- Carries the turn of a hand lever to the cam that locks an autoclave's lid. It is pushed in 2.5 mm, turned 120° and sprung forward again.
- Positions count from the middle of its bracket, front positive.
- Bracket: cheeks 2 mm thick, outsides at ±30 mm, holes 6.2 mm.
- Cam: from −34.6 to −30.6 mm; D-hole 6.2 mm, flat 2.1 mm off the axis. It must not slide off to the rear.
- Spring: between the rear cheek and a 1.6 mm washer whose rear face is at −16 mm. It pushes the shaft forward with 15 N, 24 N when pushed in.
- A cross pin, 2 × 12 mm, at 33.5 mm, drops into pockets at both ends of the turn.
- Lever: glass-filled nylon, from 49.5 mm, D-hole 5.94 mm with its flat 1.97 mm off the axis, 6 mm deep, turned with 3 N at 14 mm radius. Only its press fit keeps it on. It goes on after the block with the pin's pockets, whose hole is 6.3 mm.
- Both D-flats face one way, square to the pin.
- Warm, damp air; 2,000 a year.

The shaft must slide and turn in two 6.2 mm holes and drive a part at each end. The torque is small, 3 × 14 = 42 N mm, so fit and assembly decide it. I use 304 bright bar of 6 mm, which resists damp, and leave its drawn surface as the bearing.

- **Length:** 92.5 mm, from −37 to 55.5 mm, the bottom of the lever's hole.
- **Flats:** one at each end, 2 mm off the axis, to drive cam and lever. They face the same way and the pin's hole is square to them, so all three are cut in one set-up.
- **Grooves:** two, 5 mm in diameter and 0.75 mm wide, for standard clips. One keeps the cam on; the other takes the spring's 24 N from the washer.
- **Pin hole:** 2 mm, at 33.5 mm. Pushed in 2.5 mm, the pin meets the front cheek, which ends the stroke.
- **Ends:** chamfered 0.4 mm, to enter holes easily.
- **Knurl:** the front flat turns the lever but does not keep it on. A plain end would be only 0.06 mm larger than the lever's hole, a grip that nylon loses as it creeps, and the lever could then be pulled off. So, before the flat is milled, the last 6 mm get a rolled diamond knurl, 6.1 to 6.2 mm over its crests, which still passes the block's 6.3 mm hole. The nylon creeps in behind its crests and so resists a pull; the grooves of a straight knurl would let it slide off. The model shows the knurl as a plain band of 6.15 mm, the middle of its range.

The model, in build123d:

```python
"""Lock shaft; the diamond knurl that holds its lever is drawn as a plain band over its crests."""

from build123d import *

CUT = Mode.SUBTRACT
LOCK_SPRING = (1, 9, 5, 16.5, 12)  # it seats the cross pin; its end coil rubs dry on the washer and brakes the lever
SHEET = 2
LID_BRACKET = dict(half=30, web=12.5, tip=-7, arc=147.8, end=189, screws=[(172, -9), (172, 9)])
LOCK_PUSH = 2.5
SHAFT_D = 6
SHAFT_FLAT = 2
KNURL_D = 6.15  # over the crests, 6.1 to 6.2: they bite in the lever's hole, and pass the block's
SHAFT_ENDS = (-37, 55.5)
CHEEK = LID_BRACKET["half"]
LEVER_Z = 49.5
CROSS_PIN_Z = CHEEK + LOCK_PUSH + 1
CROSS_PIN_D = 2
CAM_T = 4
BOLT_PLAY = 0.3
CLIP_D = 5
CLIP_T = 0.7
WASHER_T = 1.6
CAM_Z = -CHEEK - 2 * BOLT_PLAY - CAM_T
WASHER_Z = SHEET - CHEEK + LOCK_SPRING[4]
SHAFT_CLIPS = (CAM_Z - CLIP_T - 0.05, WASHER_Z + WASHER_T)
SHAFT_FLATS = [(SHAFT_ENDS[0], CAM_Z + CAM_T), (LEVER_Z, SHAFT_ENDS[1])]
SHAFT = [(SHAFT_D - 0.8, SHAFT_ENDS[0]), (SHAFT_D, SHAFT_ENDS[0] + 0.4), *(p for z in SHAFT_CLIPS for p in ((SHAFT_D, z), (CLIP_D, z), (CLIP_D, z + CLIP_T + 0.05), (SHAFT_D, z + CLIP_T + 0.05))),
         (SHAFT_D, LEVER_Z), (KNURL_D, LEVER_Z), (KNURL_D, SHAFT_ENDS[1] - 0.4), (KNURL_D - 0.8, SHAFT_ENDS[1])]


def revolved(profile):
    with BuildPart() as p:
        with BuildSketch(Plane.XZ):
            Polygon((0, profile[0][1]), *[(d / 2, z) for i, (d, z) in enumerate(profile) if d and (d, z) != profile[i - 1]], (0, profile[-1][1]), align=None)
        revolve(axis=Axis.Z)
    return p.part


def slab(x0, x1, y0, y1, z0, z1):
    return Solid.make_box(x1 - x0, y1 - y0, z1 - z0, Plane((x0, y0, z0)))


with BuildPart() as p:
    add(revolved(SHAFT))
    for a, b in SHAFT_FLATS:
        add(slab(-SHAFT_D, SHAFT_D, SHAFT_FLAT, SHAFT_D, a, b), mode=CUT)
    with Locations((0, 0, CROSS_PIN_Z)):
        Cylinder(CROSS_PIN_D / 2, 2 * SHAFT_D, rotation=(90, 0, 0), mode=CUT)

result = p.part
```
